- Fills the gap in a rover's front bumper and carries two obstacle sensors with their leads.
- Datum: the outer face of the 3 mm steel front wall, at the middle of the gap. Places in brackets are seen from ahead of the rover: first to the right, then up.
- The gap is 388 mm wide between side plates. It is open from 22 mm below to 24 mm above the datum. The bumper's face lies 46 mm ahead of the wall.
- Sensors: 44 wide, 40 high, 14 mm deep, centred 163 mm left and right. Each has two M3 threads in its back, 8 mm deep, at (−14, −12) and (14, 12) from its centre; its lead leaves from the middle of the back. They must look out freely but stay behind the bumper's face.
- Wall: a 20 mm cable hole at the datum, and 4.8 mm holes at (−25, −12) and (25, 12).
- Stones, mud and rain; the bumper takes the collisions.
- 50 a year.

Mud, stones and water call for a tough plastic that needs no paint. I mill the piece from black acetal bar, as a mould wouldn't pay for 50.

The block is 384 × 40 mm and 25 mm deep at the sensors. Their faces then stand 39 mm from the wall, 7 mm behind the bumper's face. Between them a panel rises another 6 mm, with shallow grooves in its face.

All fixing is from behind, so nothing shows or catches dirt. Deep counterbores leave 8 mm of plastic under the sensors' M3 heads. Two 3.3 mm pilot holes take thread-forming screws through the wall.

The leads drop through a 10 mm hole behind each sensor. They run to the middle in a slot 10 mm wide and 16 mm deep, which the wall closes.

CAD program (CadQuery, mm):

```python
"""Bumper insert."""

import math

import cadquery as cq

CLEAR = {2.5: 2.9, 3: 3.4, 4: 4.5, 5: 5.5, 6: 6.6, 8: 9, 10: 11, 12: 13.5}
TAPPING_PILOT = 3.3

INSERT_SCREW_X = 25
INSERT_SCREW_RISE = 12
INSERT_HALF = 192
INSERT_H = 40
INSERT_T = 25
INSERT_PANEL = (138, 6)
SONAR_X = 163
SCUFF_TOP, SCUFF_LOW, SCUFF_END, SCUFF_PANEL, SCUFF_STEM, SCUFF_TAIL = 12, -5, 17, (12, 60), 70, (86, 113)  # a line along the top, two panels under it, stems to both edges
SCUFF_LINES = [((-95, SCUFF_TOP), (95, SCUFF_TOP)), ((-SCUFF_STEM, SCUFF_LOW), (SCUFF_STEM, SCUFF_LOW)), *(((39 * k, SCUFF_TOP), (39 * k, SCUFF_END)) for k in range(-2, 3)),
               *(((s * x, SCUFF_LOW), (s * x, SCUFF_TOP)) for s in (-1, 1) for x in SCUFF_PANEL), *(((s * SCUFF_STEM, -SCUFF_END), (s * SCUFF_STEM, SCUFF_LOW)) for s in (-1, 0, 1)),
               *(((s * SCUFF_TAIL[0], SCUFF_LOW), (s * SCUFF_TAIL[1], SCUFF_LOW)) for s in (-1, 1))]
SONAR_SCREWS = [(side * SONAR_X + s * 14, s * 12) for side in (-1, 1) for s in (-1, 1)]


def drill(points, d, depth):
    """Round cutters going up from the back face."""
    return cq.Workplane("XY").pushPoints(points).circle(d / 2).extrude(depth)


half, rise, groove = *INSERT_PANEL, 3

body = (
    cq.Workplane("XY")
    .box(2 * INSERT_HALF, INSERT_H, INSERT_T, centered=(True, True, False))
    .union(
        cq.Workplane("XY", origin=(0, 0, INSERT_T))
        .box(2 * half, INSERT_H, rise, centered=(True, True, False))
    )
)

# scuff grooves
scuffs = cq.Sketch()
for a, b in SCUFF_LINES:
    middle = ((a[0] + b[0]) / 2, (a[1] + b[1]) / 2)
    angle = math.degrees(math.atan2(b[1] - a[1], b[0] - a[0]))
    scuffs = scuffs.push([middle]).slot(math.dist(a, b), groove, angle).reset()
scuffs = scuffs.clean()
body = body.cut(
    cq.Workplane("XY", origin=(0, 0, INSERT_T + rise)).placeSketch(scuffs).extrude(-1.5)
)

# cable way
body = body.cut(cq.Workplane("XY").slot2D(2 * SONAR_X + 10, 10).extrude(16))

body = (
    body
    .cut(drill([(-SONAR_X, 0), (SONAR_X, 0)], 10, INSERT_T))
    .cut(drill(SONAR_SCREWS, 6.5, INSERT_T - 8))
    .cut(drill(SONAR_SCREWS, CLEAR[3], INSERT_T))
    .cut(drill([(s * INSERT_SCREW_X, s * INSERT_SCREW_RISE) for s in (-1, 1)], TAPPING_PILOT, 16))
)

result = body
```
